- Three arm drives (5.4 kg) hang under this ceiling plate; electrics stand on it. Datum: machine centre, x right, y rear, mm.
- Side beams above: M4 threads at x ±234.4, y -150, -40, 70; outer faces x ±238.4.
- Room: y -175.7 to 213.8; 429 wide between columns behind y 115.
- Drives round (0, -10), facing 90°, 210°, 330°. Outward r, clockwise t: M4 threads at r 88, 135, t -25.97 and r 39, 81, t 38.97; 4 mm dowels at r 31, 122, t -25.97. Plugs, 13.6 across, pass at r 24, t -115.
- Air tube: (56, 52). Column leads: (±196, 199).
- On top, M3: supply 117 x 77 about (-120, 138), with threads of its own that screws from below may enter by 2 at most; pump 72 x 50 about (-124, -63); board at x 34, 114, 194, y -95, 5.
- Reels, M4: x ±217, y -170.5, -90.5, 24.5, 104.5; 20 N cords drop at x ±222.5, y -161.5, 95.5.
- Lamp below: M3 at (±144, 196).
- Three earth screws.
- 60 yearly.

Nearly everything here is a hole in one plane, so the plate is cut by laser from 6.35 thick 6061, then drilled, tapped and anodised. That thickness gives an M3 about 12 turns and an M4 nine, so nothing on top needs a nut. The supply alone is held from below, in its own threads: M3x8 screws enter it by 1.65, and longer ones must not be used, as they could reach live parts.

Anodising insulates, and the supply and the lid get their earth through this plate. The three earth threads, and a ring 12 across round each on the top face, are therefore masked before the plate is anodised, so that the earth screws and their toothed washers, 8 across, meet bare metal. Comments in the model give both this masking and the limit on the supply screws' length.

The outline has two widths. In front it is 476.8 wide and reaches under both side beams. Behind y = 114 it narrows to 427.1 and passes between the columns with 1 a side.

The places of the three drives relative to one another decide how true the arms run, and clearance holes can't set them. Each drive therefore has two dowels. The first enters a reamed hole; the second enters a slot 1.5 longer, so a small error in the dowels' spacing can't jam it. Holes and slots are machined after the laser.

Leads pass through 20 mm holes, whose grommets leave 16 for the plugs. The cords run freely through 6 mm holes.

The model, in CadQuery:

```python
"""Motor plate."""

import math
import cadquery as cq

DEPTH = 430
GUIDE_TOP = 16
PANEL_T, APRON_T, BAR_T, BRACKET_T = 3, 1.21, 4.76, 3.04
HOOD_Y = DEPTH / 2 - PANEL_T - APRON_T
INNER_Y = HOOD_Y - BAR_T
COLUMN_X = 222.5
COLUMN_T = 15.88
COLUMN_FRONT = 115
BRACKET_Y = COLUMN_FRONT - GUIDE_TOP - BRACKET_T
REAR_T = 1.21
REAR_Y = DEPTH / 2 - REAR_T
PLATE_T = 6.35
BEAM_T, FRONT_BEAM_T = 7.94, 9.53
BEAM_X = COLUMN_X + COLUMN_T / 2 + BEAM_T / 2
FRONT_BEAM_Y = -INNER_Y + BAR_T + GUIDE_TOP
BEAM_FRONT = FRONT_BEAM_Y + FRONT_BEAM_T
PLATE_SCREW_YS = (-150, -40, 70)
CENTRE = (0, -10)
AZIMUTHS = (90, 210, 330)
SHOULDER_R = 60
CHEEK_T, CHEEK_A, CHEEK_B = 7.94, -22, 35  # inner faces of the motor cheek and the outer cheek
CHEEK_A_XS, CHEEK_B_XS = (28, 75), (-21, 21)  # screws
CHEEK_PIN_XS, PIN_SLOT = (-29, 62), 1.5  # both dowels stand in the motor cheek: the first enters a hole, the second a slot that is so much longer
PUMP_AT = (-175, -63)  # clear of the shoulders' screws
BED_SCREWS = [(x, y) for x in (15, 87) for y in (-25, 25)]
SUPPLY_AT = (-120, 138)
SUPPLY_HOLES = (117, 77)  # only M3x8 from below: a screw may enter the supply by 2 at most
BOARD_AT = (114, -45)
BOARD_HOLES = [(x, y) for x in (-80, 0, 80) for y in (-50, 50)]
REEL_X = 217
REEL_SCREWS = 80
REEL_CORD = 31
CORD_YS = (-161.5, BRACKET_Y - 0.5)
LIGHT_Y = 196
LIGHT_SCREWS = 288
EARTHS = {"rear panel": (25, 152), "supply": (25, 138), "lid": (25, 124)}  # a screw in the motor plate for each earth lead. Before anodising, mask these threads and a ring 12 across round each on the top face
GROMMET_HOLE = 20
LEAD_WAY, AIR_WAY, COLUMN_WAY = (-36, -115), (2, 56), (196, 199)  # grommets: x and z in a shoulder's frame; x and y at a column
CLEARANCE = {3: 3.4, 4: 4.5}
DOWEL_D = 4
LEAD_IN = 0.3
EASY = 0.02
SIDES = (-1, 1)


def grid(size, middle=(0, 0)):
    return [(middle[0] + i * size[0] / 2, middle[1] + j * size[1] / 2) for i in SIDES for j in SIDES]


def polar(radius, angle):
    return radius * math.cos(math.radians(angle)), radius * math.sin(math.radians(angle))


REAR_BAR_L = 2 * COLUMN_X - COLUMN_T


def plan(azimuth, x, z):
    """Where a point of a shoulder's frame lies on the motor plate."""
    out_x, out_y = polar(1, azimuth)
    r = SHOULDER_R + x
    return CENTRE[0] + out_x * r + out_y * z, CENTRE[1] + out_y * r - out_x * z


CHEEK_LINES = ((CHEEK_A_XS, CHEEK_A - CHEEK_T / 2), (CHEEK_B_XS, CHEEK_B + CHEEK_T / 2))
WAYS = [plan(a, *LEAD_WAY) for a in AZIMUTHS] + [plan(AZIMUTHS[0], *AIR_WAY)] + [(s * COLUMN_WAY[0], COLUMN_WAY[1]) for s in SIDES]
CHEEK_SCREWS = [plan(a, x, z) for a in AZIMUTHS for xs, z in CHEEK_LINES for x in xs]
CHEEK_PIN_Z = CHEEK_LINES[0][1]
CHEEK_PIN_HOLES = [plan(a, CHEEK_PIN_XS[0], CHEEK_PIN_Z) for a in AZIMUTHS]
PIN_HOLE = DOWEL_D + EASY
PIN_MOUTH = round(PIN_HOLE + 2 * LEAD_IN, 1)
PLATE_SCREWS = [(s * BEAM_X, y) for s in SIDES for y in PLATE_SCREW_YS]
SUPPLY_SCREWS = grid(SUPPLY_HOLES, SUPPLY_AT)
STANDOFFS = [(BOARD_AT[0] + x, BOARD_AT[1] + y) for x, y in BOARD_HOLES]
PUMP_HOLES = [(PUMP_AT[0] + x, PUMP_AT[1] + y) for x, y in BED_SCREWS]
REELS = [(s * REEL_X, y - end * REEL_CORD, end) for end, y in zip(SIDES, CORD_YS) for s in SIDES]  # x, y, and the end at which the cord leaves
REEL_HOLES = [(x, y + s * REEL_SCREWS / 2) for x, y, _ in REELS for s in SIDES]
LIGHT_HOLES = [(s * LIGHT_SCREWS / 2, LIGHT_Y) for s in SIDES]
CORD_HOLES = [(s * COLUMN_X, y) for s in SIDES for y in CORD_YS]

front = cq.Workplane("XY", origin=(0, BEAM_FRONT, 0)).box(
    2 * BEAM_X + BEAM_T, COLUMN_FRONT - 1 - BEAM_FRONT, PLATE_T, centered=(True, False, False)
)
rear = cq.Workplane("XY", origin=(0, BEAM_FRONT, 0)).box(
    REAR_BAR_L - 2, REAR_Y - 0.5 - BEAM_FRONT, PLATE_T, centered=(True, False, False)
)

# dowel holes, with their lead-in on the underside
plate = (
    front.union(rear)
    .faces(">Z").workplane(origin=(0, 0, 0))
    .pushPoints(CHEEK_PIN_HOLES).hole(PIN_HOLE)
    .faces("<Z").edges("%CIRCLE").chamfer((PIN_MOUTH - PIN_HOLE) / 2)
)

# grommets, clearance holes, threads (M3, M4) and cord holes
plate = (
    plate.faces(">Z").workplane(origin=(0, 0, 0))
    .pushPoints(WAYS).hole(GROMMET_HOLE)
    .pushPoints(CHEEK_SCREWS + PLATE_SCREWS).hole(CLEARANCE[4])
    .pushPoints(SUPPLY_SCREWS).hole(CLEARANCE[3])
    .pushPoints(STANDOFFS + LIGHT_HOLES + PUMP_HOLES).hole(3)
    .pushPoints(REEL_HOLES + list(EARTHS.values())).hole(4)
    .pushPoints(CORD_HOLES).hole(6)
)

# dowel slots, each along its shoulder
for azimuth in AZIMUTHS:
    plate = (
        plate.pushPoints([plan(azimuth, CHEEK_PIN_XS[1], CHEEK_PIN_Z)])
        .slot2D(PIN_SLOT + PIN_HOLE, PIN_HOLE, azimuth)
        .cutThruAll()
    )

result = plate
```
